This plate closes the top of a spraying drone's electronics bay and ties its four arm roots together. Datum: craft centre, x right, y to the nose.

- Arm roots at 45°, 135°, 225° and 315°: M4 threads 113 and 147 mm out, 17.5 mm either side of the arm. Clamp screws 120 and 140 mm out, 27 mm to the anticlockwise side, need a 3 mm key from above.
- M3 posts at (±122.5, ±18) and (±35, ±156).
- A 46 × 72 mm controller at the centre ends 1 mm below, with plugs on every side. Other units sit near (0, ±105), lead entries at (±113, 0).
- A cover rests on top. Its rim merges two outlines, mirrored about both axes: corners (122, 94), (73, 165), (0, 185), radii 130, 85, 0; and (133, 48), (142, 87), (80, 149), radii 90, 12, 0. Its inner face here lies 4.3 mm further in.
- Each root pushes with 1.8 kN in the plate's plane.
- 300 a year.

The load lies in the plane of the plate, so a flat sheet is enough: 2 mm 6061-T6, laser-cut and anodised. Four M4 screws share each root's 1.8 kN, which presses on the holes with 450/(4 × 2) = 56 MPa.

The outline follows the cover's rim 6.5 mm inside it, leaving about 2 mm to the cover's inner face. A 170 × 130 mm opening with round ends clears the controller and lets a hand reach its plugs. Smaller slots open over the units fore and aft and beside the lead entries. Between them I keep webs of 13 mm at the sides and 17 mm at the ends, so that the force from each root still has a path round the middle.

The holes over the clamp screws are 4.5 mm, the same as those for the M4 screws; a 3 mm key passes them, so the arms can be tightened with the plate in place.

CAD program (CadQuery, mm):

```python
"""Upper plate."""

import cadquery as cq

ARM_ANGLES = (45, 135, 225, 315)  # nose right, nose left, tail left, tail right
CLEAR = {3: 3.4, 4: 4.5, 5: 5.5}
PLATE_T = 2
UPPER_INSET = 6.5
HATCH_W, HATCH_L = 130, 170
SIDE_POSTS = [(x, y) for x in (-122.5, 122.5) for y in (-18, 18)]
END_POSTS = [(x, y) for x in (-35, 35) for y in (-156, 156)]
CANOPY_PLAN = [(122, 94, 130), (73, 165, 85), (0, 185, 0)]
EAR_PLAN = [(133, 48, 90), (142, 87, 12), (80, 149, 0)]
ROOT_X = 106
ROOT_SCREWS = [(x, y) for x in (7, 41) for y in (-17.5, 17.5)]
ROOT_PINCH = [(14, 27), (34, 27)]


def rounded_plan(quarter, inset):
    """The outline of which quarter gives the corners, drawn in by inset."""
    right = [*[(x, -y, r) for x, y, r in quarter[::-1]], *quarter]
    corners = right + [(-x, -y, r) for x, y, r in right if x]
    outline = cq.Wire.makePolygon([cq.Vector(x, y, 0) for x, y, _ in corners], close=True)
    face = cq.Face.makeFromWires(outline)
    for x, y, radius in corners:
        if radius:
            corner = min(face.Vertices(), key=lambda v: (v.Center() - cq.Vector(x, y, 0)).Length)
            face = face.fillet2D(radius, [corner])
    return cq.Workplane("XY").add(face.outerWire()).toPending().offset2D(-inset, "intersection")


def body(inset, thickness):
    """A plate of the canopy's rim, drawn in by inset."""
    canopy = rounded_plan(CANOPY_PLAN, inset).extrude(thickness)
    ears = rounded_plan(EAR_PLAN, inset).extrude(thickness)
    return canopy.union(ears)


def root_screw_places(screws):
    return [
        (cq.Location((0, 0, 0), (0, 0, 1), angle) * cq.Location((ROOT_X + x, y, 0))).toTuple()[0][:2]
        for angle in ARM_ANGLES
        for x, y in screws
    ]


plate = cq.Workplane("XY").union(body(UPPER_INSET, PLATE_T)) if False else body(UPPER_INSET, PLATE_T)
plate = (
    plate.pushPoints([(0, 0)])
    .slot2D(HATCH_L, HATCH_W, 90)
    .cutThruAll()
    .pushPoints([(0, -122), (0, 122)])  # over power module and receiver
    .slot2D(90, 40)
    .cutThruAll()
    .pushPoints([(96, 0), (-96, 0)])
    .slot2D(96, 36, 90)
    .cutThruAll()
    .pushPoints(root_screw_places(ROOT_SCREWS + ROOT_PINCH))  # a key reaches the pinch screws through the plate
    .circle(CLEAR[4] / 2)
    .cutThruAll()
    .pushPoints(SIDE_POSTS + END_POSTS)
    .circle(CLEAR[3] / 2)
    .cutThruAll()
)

result = plate
```
